- Covers the tubes in a centrifuge rotor and turns with it at 14,000 rpm, so it must centre itself.
- Datum: rotor axis and the top of the rotor's rim (z 0), Ø158.
- Seat in the rim: a 45° cone, Ø157 at z 0, narrowing downward to Ø151.4.
- Inside it lies a soft sponge ring, 2.5 thick, between Ø146 and Ø151, on a floor at z −4.35. It seals with about a quarter of squeeze.
- Tube caps reach up to z −9.5 near Ø140.
- A knob clamps the middle: sleeve of Ø29, shoulder of Ø34 pressing down at z −5.5. A clip under the shoulder leaves 1.8 for the part. The knob's skirt, Ø46, hangs to z −3.
- Clamping force: about 200 N.
- Room above the rim: 5.
- Autoclaved at 121 °C; wiped with ethanol. 2,000 a year.

A thin round dish, light and true to its axis, suits spinning from sheet. Aluminium 5052 spins well, and anodising protects it in the autoclave. The clip leaves 1.8 at the knob, so the sheet is 1.5.

The edge flares up at 45° into the rotor's seat, and the clamp centres it there. Just inside, a flat ring lies at z −2.5 and presses the sponge from 2.5 to 1.85, or 26%.

From there the dish falls to z −7 on its underside at the middle. That puts its top at the knob's shoulder and leaves 2.5 below the knob's skirt. Over the tube caps it keeps about 7 mm. Bends of 4.5 and 10 mm suit the spinning roller.

At full speed a disc of this size with a hole carries about 0.83 x 2,680 x (1,466 x 0.079)² = 30 MPa, well below yield. The hole is Ø29.4 for the Ø29 sleeve.

CAD program (CadQuery, mm):

```python
"""Rotor lid. Z is the rotor's axis; the top of the rotor's rim, z 0 in the brief, lies at z 200 here."""

import cadquery as cq

RIM_R = 79
ROTOR_LID_T = 1.5
DISH_Z = 193
SEAT_R = 76
SEAT_Z = 197.5
ROTOR_LID = [(14.7, DISH_Z), (28, DISH_Z, 10), (68, SEAT_Z, 10), (SEAT_R, SEAT_Z, 4.5), (RIM_R, SEAT_Z + RIM_R - SEAT_R)]


def outline(points):
    """A sketch through the points; a third number rounds that corner."""
    sketch = cq.Sketch().polygon([p[:2] for p in points + points[:1]])
    for p in points:
        if len(p) > 2:
            corner = cq.selectors.NearestToPointSelector((p[0], p[1], 0))
            sketch = sketch.reset().vertices(corner).fillet(p[2])
    return sketch.reset()


def beside(points, t):
    """The line that lies t to the left of another (to its right, if t is negative)."""
    ways = [(cq.Vector(*b[:2]) - cq.Vector(*a[:2])).normalized() for a, b in zip(points, points[1:])]
    other = []
    for p, u, v in zip(points, ways[:1] + ways, ways + ways[-1:]):
        q = cq.Vector(*p[:2]) + cq.Vector(-u.y - v.y, u.x + v.x) * (t / (1 + u.dot(v)))
        other.append((q.x, q.y, *[r - t if u.cross(v).z > 0 else r + t for r in p[2:]]))
    return other


def band(points, t):
    """The section of a sheet along a line."""
    return outline(points + beside(points, t)[::-1])


result = (
    cq.Workplane("XZ")
    .placeSketch(band(ROTOR_LID, ROTOR_LID_T))
    .revolve(360, (0, 0, 0), (0, 1, 0))
)
```
